Rain must stay out where a lid closes the electronics deck of an outdoor robot. The lid measures 322 × 568 mm and has a rim of 2 mm sheet, turned down along its edge. Posts stop the lid so that the rim ends 3.3 mm above the flat deck. They are 7.1 mm across and stand 14 mm inside the lid's long edges. The deck's opening is 250 × 520 mm, centred under the lid. Design what fills the gap. The lid comes off for service and must seal again each time; ten sets are needed a year.

The rim's narrow edge can press into something soft, so I use a flat ring of closed-cell foam, which doesn't soak up water. It is glued to the deck, where it stays in place when the lid comes off.

The foam is 5 mm thick. The posts let the rim squeeze it to 3.3 mm, by about a third, however hard the screws are turned.

The ring is 8 mm wide. It starts 1 mm outside the lid's edge and ends 7 mm inside it, so the 2 mm rim lands on foam even if the lid sits a little askew. The posts begin 10.4 mm inside the edge, and the foam clears them by about 3 mm.

It is laser cut as one closed ring, 324 × 570 mm outside. That wastes the middle of the sheet, but leaves no joint to leak and needs no cutting die.

The model, in CadQuery:

```python
"""Deck seal. z = 0 is the deck's top; the lid's centre is at x = -349, y = 0."""

import cadquery as cq

DECK_LID_X = (-510, -188)
DECK_LID_W = 568
SEAL_T = 5


def rounded(length, width, r, t):
    return cq.Workplane("XY").rect(length, width).extrude(t).edges("|Z").fillet(r)


xs = DECK_LID_X
length = xs[1] - xs[0]
width = DECK_LID_W
margin = 1
band = 8
radius = 2
t = SEAL_T

outer = rounded(length + 2 * margin, width + 2 * margin, radius, t)
inner = rounded(length + 2 * (margin - band), width + 2 * (margin - band), radius, t)

result = outer.cut(inner).translate(((xs[0] + xs[1]) / 2, 0, 0))
```
